The moving upright in a laboratory balance's weighing cell passes the sample's force from a load arm in front to a thin link behind. Two horizontal guide plates, 38 mm wide and 78 mm apart face to face, hold its ends, each with two M3 screws 11 mm either side of the middle; their hinges begin 8 mm behind that screw line. Measured from the lower end, the link's 14 x 8 mm foot is screwed on 22.5 mm up, against a face 8.5 mm behind the screw line, with two M3 screws 7 mm apart. The link's upper screws, also 7 mm apart, sit 59.5 mm up and are driven from the front with the upright already in place; their 5.6 mm heads begin 5.1 mm behind the screw line. The load arm is held under the lower guide by that guide's two screws. The worst load is 11 N, 127.5 mm in front. A jig holds the piece on two 3 mm pins from one side. The surrounding frame is aluminium, the room is at 5 to 40 °C, and 3,000 are needed a year.

The upright must grow with its frame, so it is aluminium too: 6061, milled to its side profile from plate. It is 38 mm wide, 78 mm high and 12 mm deep. Its rear face lies 6 mm behind the screw line, 2 mm short of the guide hinges.

Only the link's seat reaches further back, on a nose 2.5 mm proud. The nose runs out in 8.5 mm radii, so a 16 mm cutter can follow the profile.

A 15 mm hole goes right through at the height of the upper link screws. It passes the driver and clears both heads, which span 12.6 mm and reach 0.9 mm into it.

The load's moment is 11 x 127.5 = 1,400 N mm. Across the tapped lower end that gives under 2 MPa, so screws and stiffness set the depth, not strength. The M3 threads at the ends are 9 mm deep. Two reamed 3 mm holes in the left side, level with the link's screws, take the jig pins.

The model, in OpenSCAD:

```openscad
// Pillar, placed as in the balance: x to the right, y to the rear, z up.
// Its lower end lies at z = 29.5, its screw line at y = 214.

$fn = 96;

M3 = 3;
PITCH = 0.5;  // of M3
GUIDE_X = 19;
JIG_PIN = 3;
FLEX_T = 0.5;
PILLAR_Y = [208, 220];
CELL_Z = 29.5;
CELL_TOP = 107.5;
PILLAR_MID = (PILLAR_Y[0] + PILLAR_Y[1]) / 2;
PILLAR_SCREWS = [[11, PILLAR_MID], [-11, PILLAR_MID]];
LINK_Y = 223;
LEVER_Z = 74;
LEVER_T = 6;
PIVOT_Z = 83;
LEVER_MID = LEVER_Z + LEVER_T / 2;
HANGER_Z = 2 * PIVOT_Z - LEVER_MID;  // height of the link's upper screws
THROAT_R = 8.5;
LINK_FOOT = 52;
LINK_SCREW_X = 3.5;
STRIP_END = 4;
eps = 0.01;

module level(z) {
    translate([0, 0, z]) children();
}

// Places in x and z; depth runs toward the front.
module across(y) {
    translate([0, y, 0]) rotate([90, 0, 0]) children();
}

// Places in y and z; depth runs toward +x.
module side(x) {
    translate([x, 0, 0]) rotate([90, 0, 90]) children();
}

module holes(places, d, depth) {
    for (p = places)
        translate([p[0], p[1], -eps]) cylinder(d = d, h = depth + eps);
}

// The thread's full diameter, then the core drill three pitches deeper.
module tapped_holes(places, d, depth) {
    holes(places, d, depth);
    holes(places, d - PITCH, depth + 3 * PITCH);
}

function link_screws(z) = [[LINK_SCREW_X, z], [-LINK_SCREW_X, z]];

PILLAR = [
    [PILLAR_Y[0], CELL_Z],
    [PILLAR_Y[1], CELL_Z],
    [PILLAR_Y[1], LINK_FOOT - 11],
    [LINK_Y - FLEX_T, LINK_FOOT - STRIP_END],
    [LINK_Y - FLEX_T, LINK_FOOT + STRIP_END],
    [PILLAR_Y[1], LINK_FOOT + 11],
    [PILLAR_Y[1], CELL_TOP],
    [PILLAR_Y[0], CELL_TOP]
];

module pillar_blank() {
    side(-GUIDE_X)
        linear_extrude(2 * GUIDE_X)
            // rounds the two inner corners beside the link's foot
            offset(r = -THROAT_R) offset(delta = THROAT_R)
                polygon(PILLAR);
}

module pillar_holes() {
    level(CELL_Z) tapped_holes(PILLAR_SCREWS, M3, 9);
    level(CELL_TOP) mirror([0, 0, 1]) tapped_holes(PILLAR_SCREWS, M3, 9);
    across(LINK_Y - FLEX_T) tapped_holes(link_screws(LINK_FOOT), M3, 6);
    across(PILLAR_Y[1]) holes([[0, HANGER_Z]], 15, 18);
    side(-GUIDE_X)
        holes([[PILLAR_MID, LINK_FOOT], [PILLAR_MID, HANGER_Z]], JIG_PIN, 8);
}

difference() {
    pillar_blank();
    pillar_holes();
}
```
